- Links two servo modules at a robot's hip or ankle so that their axes cross at right angles.
- Datum: axis of the driven module's lug. The driving module's face is 14.6 mm from it.
- Driving shaft: five-sided end, 6.2 mm over its corners, 4.8 long, tapering 0.6° a side, its tip 14.1 mm from the datum. It has an M2 thread 4 mm deep. One corner points parallel to the lug's cross hole.
- Round that end: a recess 9.5 mm across at its floor, which is 18.9 mm from the datum, and a shallow one 12.4 across with its floor 14.9 mm from the datum.
- Lug: 3.6 mm across flats, 8.6 long, 5.44 high between a collar 8.8 across and a foot 6.4 across, with a 2.2 mm cross hole.
- Beyond the lug, all must stay within 7.3 mm of its axis.
- The driven module's case reaches 10.6 mm from that axis; the slot in it, where the lug stands, is 5.6 mm high.
- Load: 1.08 N m about either axis, and falls.
- 20,000 a year.

One end is a hub with a five-sided socket, the other a spanner that slides over the lug. An M2 screw along the hub holds it to the shaft. Its 3.5 mm head passes between the jaws, 3.64 mm apart, and sits in a throat 6.2 mm from the lug's axis, clear of the lug.

A second M2 screw crosses jaws and lug, with its nut held between two ribs. It ties the jaws, so each takes half the torque about the lug: 540 / (5.4 x 3.28² / 6) = 56 MPa at the jaw's root. Torque about the hub gives about 61 MPa. That calls for glass-filled nylon; the jaws at their cross hole, and a stall of both axes at once, have to be tested.

Left sharp, the jaws' inner corners at the throat can triple the stress there: 3 x 61 = 183 MPa, while damp nylon with 30% glass bears about 110. So they have a radius of 0.3 mm, sunk into the throat's floor so that the screw's head still sits flat, though on 4.0 mm² instead of 5.8. On a jaw 3.28 mm thick that still leaves about double, 2 x 61 = 122 MPa, so the nylon must have 50% glass, which bears about 150 when damp. These corners have to be tested at full torque as well.

It is moulded, parted through the middle, with slides for the socket and the cross hole. The hub is 9.3 mm across. A 12 mm flange hoops only the last 0.7 mm of the socket, at its closed end; the rest relies on the hub's own wall, 1.5 mm at the corners, which has to be tested at full torque too. The flange and the hub's end each stand 0.1 mm off the recess floor that they face, so a hard fall bears on both.

CAD program (CadQuery, mm):

```python
"""Cross joint."""

import math
import cadquery as cq

DRAFT = 0.6  # draft of the socket and the axial hole, degrees; the jaws' short walls have none
SIDES = (1, -1)  # left, right
LEAD_IN = 0.3  # chamfer on seats, pilots and shaft ends
M2_HOLE = 2.2
NUT_FLATS = 4.0
NUT_TRAP = NUT_FLATS + 0.05  # the least nut is 4.32 across its corners
TOP = 17.0
RECESS_D = 9.6
DIAL_D = 12.4
DIAL_DEEP = 0.3
PENTAGON_R, SHAFT_TOP, JOURNAL_TOP = 3.1, 17.5, 12.7
LUG_FLATS = 3.6
LUG_HIGH = 5.44
SHORT_REACH = 14.6  # from the spanner's axis to the face of the driving module
SPANNER_THICK = LUG_HIGH - 0.04
JAW_Y = 5.1
JAW_TIP = 3.6
JAW_GAP = LUG_FLATS + 0.04
JAW_ROOT = 0.3  # radius of the jaws' inner corners, sunk into the throat's floor, so that the screw's head sits flat
THROAT, HUB_D, HUB_NOSE, TRAP_HIGH = 6.2, RECESS_D - 0.3, 13.0, 1.3
FLANGE_D, FLANGE_THICK = DIAL_D - 0.4, 1.4  # it hoops the socket's closed end, and meets the shallow recess's floor in a fall


def spanner():
    """Jaws for a shaft's lug and a trap for the nut of the cross screw; half of it lies each side of z = 0."""
    gap = JAW_GAP / 2
    jaws = (
        cq.Workplane("XY")
        .moveTo(1 - SHORT_REACH, JAW_Y)
        .lineTo(JAW_TIP, JAW_Y)
        .lineTo(JAW_TIP, gap + 0.4)
        .lineTo(JAW_TIP - 1.2, gap)
        .lineTo(-THROAT, gap)
        .threePointArc((-THROAT - JAW_ROOT, gap - JAW_ROOT), (-THROAT, gap - 2 * JAW_ROOT))
        .lineTo(-THROAT, 2 * JAW_ROOT - gap)
        .threePointArc((-THROAT - JAW_ROOT, JAW_ROOT - gap), (-THROAT, -gap))
        .lineTo(JAW_TIP - 1.2, -gap)
        .lineTo(JAW_TIP, -gap - 0.4)
        .lineTo(JAW_TIP, -JAW_Y)
        .lineTo(1 - SHORT_REACH, -JAW_Y)
        .close()
        .extrude(SPANNER_THICK / 2, both=True)
        .edges("|Z")
        .edges(">(1,1,0) or >(1,-1,0)")
        .fillet(0.8)
    )
    trap = (
        cq.Workplane("XY")
        .pushPoints([(s * (NUT_TRAP + 1) / 2, -JAW_Y - (TRAP_HIGH - 0.5) / 2) for s in SIDES])
        .rect(1, TRAP_HIGH + 0.5)
        .extrude(SPANNER_THICK / 2, both=True)
    )
    body = jaws.union(trap)
    for s in SIDES:
        z = s * SPANNER_THICK / 2
        body = body.cut(
            cq.Workplane("ZX")
            .polyline([(z, JAW_TIP - 0.5), (z, JAW_TIP), (z - s * LEAD_IN, JAW_TIP)])
            .close()
            .extrude(JAW_Y, both=True)
        )
    return body.cut(cq.Workplane("ZX").circle(M2_HOLE / 2).extrude(JAW_Y, both=True))


def on_hub(reach, z):
    """Where a height of the driving module lies along a cross joint."""
    return z - TOP - reach


reach = SHORT_REACH

end, roof = on_hub(reach, JOURNAL_TOP + 0.1), on_hub(reach, SHAFT_TOP)
flange = on_hub(reach, TOP - DIAL_DEEP + 0.1)

hub = (
    cq.Workplane("XY")
    .polyline([
        (end, 0),
        (end, HUB_D / 2 - LEAD_IN),
        (end + LEAD_IN, HUB_D / 2),
        (flange, HUB_D / 2),
        (flange, FLANGE_D / 2),
        (flange + FLANGE_THICK, FLANGE_D / 2),
        (flange + FLANGE_THICK, HUB_D / 2),
        (-HUB_NOSE, HUB_D / 2),
        (0.7 - HUB_NOSE, HUB_D / 2 - 0.7),
        (0.7 - HUB_NOSE, 0),
    ])
    .close()
    .revolve(360, (0, 0, 0), (1, 0, 0))
)

# Five-sided socket, on the shaft's own taper, and the hole of the axial screw; one corner points to +Y.
lean = (roof + THROAT) * -2 * math.tan(math.radians(DRAFT))
socket = cq.Workplane("YZ", origin=(end, 0, 0)).polygon(5, 2 * (PENTAGON_R + 0.01)).extrude(roof - end, taper=DRAFT)
mouth = cq.Workplane("YZ", origin=(end, 0, 0)).polygon(5, 2 * (PENTAGON_R + LEAD_IN)).extrude(LEAD_IN, taper=45)
screw_hole = cq.Workplane("YZ", origin=(roof, 0, 0)).circle((M2_HOLE + lean) / 2).extrude(-THROAT - roof, taper=DRAFT)

result = spanner().union(hub).cut(socket).cut(mouth).cut(screw_hole)
```
